- 300 a year, two per truck, for a driverless warehouse stacker.
- Job: keeps shoes, film and loose straps off the top, front and back of a turning front wheel.
- Wheel: 250 mm in diameter, axis 125 mm above the floor. The tread runs from 3 to 73 mm outside a vertical steel plate.
- That plate carries the guard. Round the axis it is a disc of 151 mm radius.
- Keep at least 10 mm off the tread, and let the wheel come off sideways.
- Stay at least 60 mm above the floor.
- Load: a person stepping on the outer edge, 1,000 N.
- Indoors, with dust and knocks from pallets.

A strip rolled to an arc does this without a tool. I cut it from 5 mm S235, 58 mm wide and about 557 mm long, and roll it to 140 mm inside radius. That leaves 15 mm round the 125 mm wheel. The outside radius of 145 mm stays 6 mm inside the disc, enough for a fillet weld along the edge.

The arc covers 224 degrees, down to 22 degrees below the axle at front and back. Its ends stand about 71 mm above the floor.

A step on the outer edge bends the strip about its weld with 1,000 N × 58 mm = 58 N·m. If only 100 mm of the arc shares that, the stress is 58,000 / (100 × 5² / 6) = 139 MPa, under the steel's 235. The outer 15 mm of the tread stays uncovered. Nothing closes the open side, so the wheel draws straight off.

CAD program (CadQuery, mm):

```python
"""Wheel guard.

The wheel's axis is z, and z = 0 is the middle of the strip's width; the plate's face is at one end of that width, 29 from z = 0.
The arc starts on +x. On the truck z lies level, +y points up, and the arc is turned back 22 degrees, so that both ends hang equally low.
"""

import cadquery as cq

GUARD_R, GUARD_T, GUARD_W, GUARD_ARC = 140, 5, 58, (-22, 202)

guard = (
    cq.Workplane("XZ")
    .moveTo(GUARD_R + GUARD_T / 2, 0)
    .rect(GUARD_T, GUARD_W)
    .revolve(GUARD_ARC[1] - GUARD_ARC[0], (0, 0, 0), (0, 1, 0))
)

result = guard
```
